A 40 mm cable conduit starts its loop at the side of a robot's turning column, and needs a firm foot there. The column has a vertical boss face with two M6 threads, one 19 mm above the other. Use the lower one as datum.

The conduit's centre must pass 57 mm behind it, 36 mm above it and 3 mm inboard of the boss face. From there it leaves forward and outward at 60° to the face, dropping 5°. A bought clip holds it: flat base 22 mm from the conduit's centre, one M6 screw 29 mm above that centre. Allow 50 N in any direction from the moving loop.

Inboard of the face, the column's round rim rises to 7.5 mm above the datum. A fixed band passes 9 mm below the datum, so stay above that. Spatter and dust are normal. We need 1,200 a year.

The boss face and the clip's base lie 60° apart, so one bent sheet joins them: a plate on the boss and a wing bent back toward the column. It is S235, 4 mm thick, laser-cut, bent once on the brake over a 4 mm inside radius, and powder-coated. At this number no stamping tool is needed.

The plate has two 6.6 mm holes, 19 mm apart, and ends 8 mm below the lower one, 1 mm clear of the band. The wing starts 11 mm above the datum, which takes it over the column's rim. It is 25 mm long and 64 mm high, tall enough to put the clip's screw above the conduit. That hole is turned 5° with the conduit.

The bend is 48 mm long. The conduit's centre lies 34 mm from its far end, so 50 N in the worst direction across the bend gives 50 × 34 ÷ 128 mm³ = 13 MPa. The outer corners are rounded to 4 mm.

The model, in CadQuery:

```python
"""Conduit bracket. X runs forward, y up and z out from the boss face; the datum, the lower thread, is at (-3, 237, 0)."""

import math
import cadquery as cq

CLEARANCE = {3: 3.4, 4: 4.5, 5: 5.5, 6: 6.6, 8: 9.0, 10: 11.0, 16: 18.0}
SIDE_BOSS = dict(x=-3, screw_z=(237, 256))
BRACKET = dict(sheet=4, outline=((-26, 248), (-15, 229), (9, 229), (9, 270), (-8, 290), (-26, 296)), wing=((0, 296), (-4, 312), (-25, 312), (-25, 248), (0, 248)),
               corner=4, bend=60, radius=4, clamp=(-16, 273), rise=-5)
CONDUIT = dict(d=40)


def polar(r, angle):
    return r * math.cos(math.radians(angle)), r * math.sin(math.radians(angle))


clip_reach = lambda d: d / 2 + 9  # from a P-clip's screw to its middle


def bracket_leaf(points, holes):
    """The plate or the wing, flat and with its holes; the corners at the bend stay sharp."""
    return (
        cq.Workplane("XY")
        .polyline(points).close()
        .extrude(BRACKET["sheet"])
        .edges("|Z")
        .filter(lambda edge: abs(edge.Center().x - points[0][0]) > 1)
        .fillet(BRACKET["corner"])
        .pushPoints(holes)
        .circle(CLEARANCE[6] / 2)
        .cutThruAll()
    )


plate = bracket_leaf(BRACKET["outline"], [(SIDE_BOSS["x"], z) for z in SIDE_BOSS["screw_z"]])

bend_x, bend_low = BRACKET["outline"][0]
bend_high = BRACKET["outline"][-1][1]
bend = (
    cq.Workplane("YZ", origin=(bend_x, 0, 0))
    .moveTo(bend_low, 0)
    .rect(bend_high - bend_low, BRACKET["sheet"], centered=False)
    .revolve(BRACKET["bend"], (0, -BRACKET["radius"]), (-1, -BRACKET["radius"]))
)

dx, dy = polar(clip_reach(CONDUIT["d"]), BRACKET["rise"] + 90)
wing = (
    bracket_leaf(BRACKET["wing"], [(BRACKET["clamp"][0] + dx, BRACKET["clamp"][1] + dy)])
    .rotate((0, 0, -BRACKET["radius"]), (0, -1, -BRACKET["radius"]), BRACKET["bend"])
    .translate((bend_x, 0, 0))
)

result = plate.union(bend).union(wing)
```
